The fine-motion table of a manual wire bonder is kept from turning by guides that run on ground 8 mm rods. Each guide has a fixed grooved roller and a second one that must be pressed on the rod without play. Please design the swinging carrier for the second roller.

Datum is the flat face on which it swings, with x along the rod and y measured from the rod's axis, which lies 7.5 mm up.

- Pivot: 5 mm shoulder screw, shoulder 4 mm long, at x -14, y 14.
- Roller: 13 mm diameter, 6 mm wide, 4 mm bore, upright at x 0, y 9.63, with its lower face 4.5 mm up.
- Spring: 4.6 mm outside, 7 N, pushing toward the rod at x 17, 3.5 mm up. Its end sits at y 15.5.

The hand's pull loads a guide with up to 3.6 N. The room is clean and dry. We need 1,200 a year.

The roller must press harder than the 3.6 N that tries to push it back. The spring acts 31 mm from the pivot and the roller 14 mm, so the roller gets 7 x 31/14 = 15.5 N.

The arm is milled from 6061 flat bar in two set-ups, stood on edge for the spring's seat, and anodised. Its plate is 3.9 mm thick under a 4 mm shoulder. The 0.1 mm left over lets it swing with the screw fully tight.

The roller's screw goes into an M4 thread in the arm. A 6.5 mm boss round it stands 0.6 mm above the plate, because the 13 mm roller would otherwise rub on it.

The spring's end sits in a pocket 5 mm across and 1.5 mm deep, which keeps it from wandering. Centred 3.5 mm up, the pocket reaches 6 mm, above the plate, so the arm is 7 mm high there.

The model, in build123d:

```python
"""Roller arm. The flat face on which it swings lies at z 5, on top of the guide's 5 mm plate; x and y are the brief's."""

from build123d import *

Y = Vector(0, 1, 0)
Z = Vector(0, 0, 1)
ADD = Mode.ADD
CUT = Mode.SUBTRACT
SIDES = (-1, 1)
HERE = [Location()]


def seat(at, out=Z, across=None):
    """A place whose z axis points out of the work, as a screw's head does."""
    return Location(Plane(origin=at, z_dir=out, x_dir=across))


def raised(seats, by):
    return [s * Pos(0, 0, by) for s in seats]


def within(frames, seats):
    return [f * s for f in frames for s in seats]


GUIDE_T = 5
ROLLER_OFF = 9.63
ROLLER_Z = 9.5
ROLLERS = [Pos(0, s * ROLLER_OFF, ROLLER_Z) for s in SIDES]
ARM_PIVOT = Pos(-14, 14, GUIDE_T)
ARM_SPRING = seat((17, 15.5, 8.5), Y)
LUG_TOP = 12
ARM_T = 3.9


def block(xs, ys, zs, mode=ADD, at=HERE):
    with Locations(*within(at, [Pos(sum(xs) / 2, sum(ys) / 2, sum(zs) / 2)])):
        Box(*(abs(b - a) for a, b in (xs, ys, zs)), mode=mode)


def rounds(seats, d, z0, z1, mode=ADD):
    with Locations(*raised(seats, (z0 + z1) / 2)):
        Cylinder(d / 2, abs(z1 - z0), mode=mode)


def bores(seats, d, z0, z1):
    rounds(seats, d, z0, z1, CUT)


def outline(*corners):
    """A closed sketch through (u, v) or (u, v, corner radius)."""
    with BuildSketch(mode=Mode.PRIVATE) as sketch:
        Polygon(*[c[:2] for c in corners], align=None)
        for c in corners:
            if len(c) > 2 and c[2] > 0:
                fillet(sketch.vertices().sort_by_distance((*c[:2], 0))[0], c[2])
    return sketch.sketch


def prism(sketch, plane, a, b, taper=0):
    """The sketch on the plane, drawn from height a to b, narrowing toward b."""
    face = sketch.face() if sketch.face().normal_at().Z > 0 else -sketch.face()
    solid = Solid.extrude_taper(face, Z * abs(b - a), taper) if taper else Solid.extrude(face, Z * abs(b - a))
    return plane.offset(a) * (solid if solid.center().Z * (b - a) > 0 else solid.mirror(Plane.XY))


def plan(sketch, z0, z1, mode=ADD, taper=0):
    add(prism(sketch, Plane.XY, z0, z1, taper), mode=mode)


with BuildPart() as arm:
    plan(outline((-19, 9, 3), (-5, 5, 3), (5, 5, 3), (11, 11, 5), (21, 11), (21, 17), (-5, 17, 8), (-19, 20, 3)), GUIDE_T, GUIDE_T + ARM_T)
    block((13.5, 21), (11, 17), (GUIDE_T, LUG_TOP))
    rounds(ROLLERS[1:], 6.5, -1, 0)
    bores(ROLLERS[1:], 4, -5, 0)
    bores([ARM_PIVOT], 5, 0, 4)
    bores([ARM_SPRING], 5, 0, 3)

result = arm.part
```
